Fitters open the lid of this motor terminal box now and then, and it has to seal again to IP54 afterwards. Positions are from the centre of the four lid screws, x forward and y sideways.

- Rim: x −57 to 56, y ±53.5.
- Opening: x −50.2 to 50.0, y ±39.7, with 3 mm corners.
- The lid rests on bare metal lands along both long sides, beyond y ±44.5, where its four M5 screws are. Between the lands the rim lies 1.0 mm lower over its full length.
- The seal must stay on the box when the lid comes off, and must not get onto the lands, which earth the lid.
- Up to about 100 °C.
- One per box, 3,000 boxes a year.

Because the lid closes on metal, the gasket sees the same 1.0 mm gap however hard the screws are tightened. Closed-cell EPDM foam 1.5 mm thick fills it with a squeeze of one third, and it isn't crushed flat by repeated closing.

It is a plain frame, 112 × 88.6 mm outside, with the opening's own shape inside. That gives 4.6 mm of sealing width along the sides and about 6 mm at the ends. A gap of 0.2 mm to each land keeps foam off the earth contact. The screws lie outside the seal, so it needs no holes.

The foam has an adhesive back, which keeps it on the rim when the lid is lifted. It is cut on a steel-rule die.

The model, in FreeCAD:

```python
"""Lid gasket."""

import math

import FreeCAD as App
import Part
from FreeCAD import Vector

DRAFT = 1.5
GASKET_T = 1.5
GASKET_PLAY = 0.2
BOX_H, BOX_W, BOX_FRONT, BOX_BACK, BOX_R = 46, 84, 56, 52.5, 3
BOX_WALL = 3.5
BOX_FRONT_WALL = 6
LID_LAND = 44.5


def tan(degrees):
    return math.tan(math.radians(degrees))


def outline(back, front, side, radius):
    """A rounded rectangle from x = -back to front and y = -side to side."""
    x0, x1, y, r = -back, front, side, radius
    up = Vector(0, 0, 1)
    return Part.Face(Part.Wire([
        Part.makeLine(Vector(x1, -y + r, 0), Vector(x1, y - r, 0)),
        Part.makeCircle(r, Vector(x1 - r, y - r, 0), up, 0, 90),
        Part.makeLine(Vector(x1 - r, y, 0), Vector(x0 + r, y, 0)),
        Part.makeCircle(r, Vector(x0 + r, y - r, 0), up, 90, 180),
        Part.makeLine(Vector(x0, y - r, 0), Vector(x0, -y + r, 0)),
        Part.makeCircle(r, Vector(x0 + r, -y + r, 0), up, 180, 270),
        Part.makeLine(Vector(x0 + r, -y, 0), Vector(x1 - r, -y, 0)),
        Part.makeCircle(r, Vector(x1 - r, -y + r, 0), up, 270, 360),
    ]))


def box_outline(height, wall, front):
    """The outside at a height above the underside, or the inside of a wall."""
    lean = height * tan(DRAFT)
    back, side = BOX_BACK + lean - wall, BOX_W / 2 + lean - wall
    return outline(back, front + lean, side, BOX_R)


def box_room(height):
    return box_outline(height, BOX_WALL, BOX_FRONT - BOX_FRONT_WALL - BOX_H * tan(DRAFT))


gasket = outline(BOX_FRONT, BOX_FRONT, LID_LAND - GASKET_PLAY, 1).extrude(Vector(0, 0, GASKET_T))
gasket = gasket.cut(box_room(BOX_H).extrude(Vector(0, 0, GASKET_T)))

result = gasket
Part.show(result)
```
